This right-hand side member of a 19-inch console frame carries a drawer slide and a plug-in module. Datum: rack centre plane (x), front flange face (y, rearward), frame underside (z).

It meets the rack post (M6 at x=232.5, z=6), the slide's back (x=219.5, z=0–20; M4 at y=41, 332, M3 at 377.5, 490, all at z=10), a lock plate outside (M3 at y/z 12/13, 19/8), a cross-beam (M3 at y=377.5, z=25.5, 35), covers topping z=43.5 (M3 from above at x/y 213.5/356, 212/410, 212/503; from outside at z=25.5, y=392, through to a nut in the cross-beam, and y=508), the module (riding on z=41, screwed to y=516 at x/z 212.5/10) and a 19 x 3 support bar above the slide at x=212.8.

Load: 50 N at 580 mm plus 40 N at 300 mm ahead of the flange. A lid 218 half-wide passes above z=23, ahead of y=320. Body inside x=225; 3,000 yearly, indoors.

The load makes 50 x 0.58 + 40 x 0.30 = 41 N m. The ear is 19 mm high, but its one screw sits only 6 mm above the lower edge on which it tips. Alone it would carry that as 41 / 0.006 = 6.8 kN of push and pull, so the channel runs back to y = 516 and shares it with the support bar.

I fold it from 1.5 mm DC01, laser cut and powder coated. In front the web stays low: a 7.5 mm lip turns in at z = 22, 0.5 mm over the slide and 1 mm under the lid. From y = 323 the web rises to the covers. There, separate top flanges sit at 42.5 mm for the front cover, 43.5 mm beside it and 41 mm as the module's track, with a relief slot between the first two.

The track's underside at 39.5 mm and the slide's top at 20 mm guide the 19 mm bar. The rear flange takes the module's screw, and a small ear on it keeps the bar from moving inward. Clinch nuts take the M3 screws that end here, and the rack slot is 13 x 7 mm.

The model, in OpenSCAD:

```openscad
// Right channel. It runs on under the module's cover, and carries the slide, the module and the rear bracket.

$fn = 96;
eps = 0.01;

X = [1, 0, 0];
Y = [0, 1, 0];
Z = [0, 0, 1];
T = 1.0;
THICK = 1.5;
CLEAR = 3.4;
SINK = 4.8;
NUT_HOLE = 4.2;
// rack 19, 1U
TOP = 43.5;
RACK_W = 482.6;
RACK_HOLES = 465.1;
RACK_PITCH = 15.875;
EAR_H = 19;
EAR_HOLE_Z = 6;
CHANNEL_X = 219.5;
CHANNEL_H = 22;
LIP = 7.5;
STEP_Y = 323;
BODY_X = CHANNEL_X + THICK;
BEAM_Y0 = 349;
TAB_Y = 363;
SEAM_Y = 385;
MODULE_Y1 = 517;
TAB_X = 209;
SIDE_SCREW_Z = 25.5;  // the nuts of these screws stand above the slides
DOCK_X = 205.5;
REAR_Y = MODULE_Y1 - T;
TRACK_X = 203.5;
TRACK_Z = 41;
MODULE_Y0 = 404;
BRACKET_X = 212.8;
BRACKET_Z = EAR_HOLE_Z + 1.5 * RACK_PITCH;
SLIDE_H = 20;
SLIDE_Z = SLIDE_H / 2;
CHANNEL_SCREW_YS = [41, 332];
TAIL_SCREW_YS = [SEAM_Y - 7.5, 490];
STRIKE_HOLES = [[12, 13], [19, 8]];

// [y, z] on the channel's side
CHANNEL_SCREWS = [for (y = CHANNEL_SCREW_YS) [y, SLIDE_Z]];
TAIL_SCREWS = [for (y = TAIL_SCREW_YS) [y, SLIDE_Z]];
BEAM_SCREWS = [for (z = [SIDE_SCREW_Z, 35]) [TAIL_SCREW_YS[0], z]];
SEAM_SCREWS = [[SEAM_Y + 7, SIDE_SCREW_Z]];
CORNER_SCREWS = [[MODULE_Y1 - 9, SIDE_SCREW_Z]];
// [x, y] on the top
HOOD_SCREWS = [[213.5, BEAM_Y0 + 7]];
TOP_SCREWS = [for (y = [SEAM_Y + 25, MODULE_Y1 - 14]) [212, y]];
// [z, x] on the rear
THUMB_SCREWS = [[SLIDE_Z, 212.5]];

bend = 2 * THICK;
end = REAR_Y - bend;
STEP_R = 6;
EAR_R = 2;

// A square bend and its leg. Its outside corner runs from start to end; the sheet comes in along out and leaves along up.
module flange(start, end, out, up, height, t = THICK) {
    mid = (start + end) / 2;
    n = cross(out, up);
    multmatrix([
        [out[0], up[0], n[0], mid[0]],
        [out[1], up[1], n[1], mid[1]],
        [out[2], up[2], n[2], mid[2]],
        [0, 0, 0, 1],
    ])
        linear_extrude(norm(end - start), center = true)
            polygon([
                [-2 * t - eps, 0],
                for (a = [-90:3.75:0]) 2 * t * [cos(a) - 1, sin(a) + 1],
                [0, height],
                [-t, height],
                for (a = [0:-3.75:-90]) t * [cos(a) - 2, sin(a) + 2],
                [-2 * t - eps, t],
            ]);
}

module slot(length, d) {
    hull()
        for (s = [-1, 1])
            translate([s * (length - d) / 2, 0])
                circle(d = d);
}

module web() {
    translate([CHANNEL_X, 0, 0])
        rotate([90, 0, 90])
            linear_extrude(THICK)
                difference() {
                    polygon([
                        [bend, 0], [end, 0], [end, TRACK_Z - bend], [SEAM_Y, TRACK_Z - bend],
                        [SEAM_Y, TOP - bend], [TAB_Y, TOP - bend], [TAB_Y, TOP - T - bend],
                        [BEAM_Y0 - 2, TOP - T - bend], [BEAM_Y0 - 2, TOP],
                        for (a = [90:3.75:180])
                            [STEP_Y + STEP_R + STEP_R * cos(a), TOP - STEP_R + STEP_R * sin(a)],
                        [STEP_Y, EAR_H], [bend, EAR_H],
                    ]);
                    // bend reliefs
                    for (p = [[STEP_Y - 1, EAR_H], [BEAM_Y0 - 1, TOP - T - bend], [TAB_Y - 1, TOP - T - bend]])
                        translate(p)
                            rotate(90)
                                slot(4, 2);
                }
}

// keeps the rear bracket in
module keeper() {
    translate([DOCK_X, REAR_Y - THICK, SLIDE_H - eps])
        cube([BRACKET_X - 0.4 - DOCK_X, THICK, BRACKET_Z - SLIDE_H + eps]);
}

// what a rounded corner at the origin leaves over
module corner_waste(r) {
    translate([-r, -r])
        difference() {
            square(r + eps);
            circle(r);
        }
}

module ear_cuts() {
    translate([0, THICK + eps, 0])
        rotate([90, 0, 0])
            linear_extrude(THICK + 2 * eps) {
                translate([RACK_W / 2, EAR_H])
                    corner_waste(EAR_R);
                translate([RACK_W / 2, 0])
                    mirror([0, 1])
                        corner_waste(EAR_R);
                translate([RACK_HOLES / 2, EAR_HOLE_Z])
                    slot(13, 7);  // for an M6 rack screw
            }
}

module side_holes(points, d) {
    for (p = points)
        translate([CHANNEL_X - eps, p[0], p[1]])
            rotate([0, 90, 0])
                cylinder(h = THICK + 2 * eps, d = d);
}

module side_sinks(points) {
    depth = (SINK - CLEAR) / 2;
    side_holes(points, CLEAR);
    for (p = points)
        translate([BODY_X - depth, p[0], p[1]])
            rotate([0, 90, 0])
                cylinder(h = depth + eps, r1 = CLEAR / 2, r2 = SINK / 2 + eps);
}

module channel() {
    difference() {
        union() {
            web();
            flange([CHANNEL_X, 0, 0], [CHANNEL_X, 0, EAR_H], -Y, X, RACK_W / 2 - CHANNEL_X);
            flange([BODY_X, 5, CHANNEL_H], [BODY_X, STEP_Y - 2, CHANNEL_H], Z, -X, LIP);
            flange([BODY_X, BEAM_Y0, TOP - T], [BODY_X, TAB_Y - 2, TOP - T], Z, -X, BODY_X - TAB_X);
            flange([BODY_X, TAB_Y, TOP], [BODY_X, SEAM_Y, TOP], Z, -X, BODY_X - TAB_X);
            flange([BODY_X, MODULE_Y0 - 2, TRACK_Z], [BODY_X, end, TRACK_Z], Z, -X, BODY_X - TRACK_X);
            flange([BODY_X, REAR_Y, 0], [BODY_X, REAR_Y, SLIDE_H], Y, -X, BODY_X - DOCK_X);
            keeper();
        }

        ear_cuts();

        side_holes(CHANNEL_SCREWS, 4.5);
        side_holes(concat(STRIKE_HOLES, CORNER_SCREWS), NUT_HOLE);
        side_holes(SEAM_SCREWS, CLEAR);
        side_sinks(concat(BEAM_SCREWS, TAIL_SCREWS));

        for (p = concat(HOOD_SCREWS, TOP_SCREWS))
            translate([p[0], p[1], TRACK_Z - THICK - eps])
                cylinder(h = TOP - TRACK_Z + THICK + 2 * eps, d = NUT_HOLE);

        for (p = THUMB_SCREWS)
            translate([p[1], REAR_Y + eps, p[0]])
                rotate([90, 0, 0])
                    cylinder(h = THICK + 2 * eps, d = NUT_HOLE);
    }
}

channel();
```
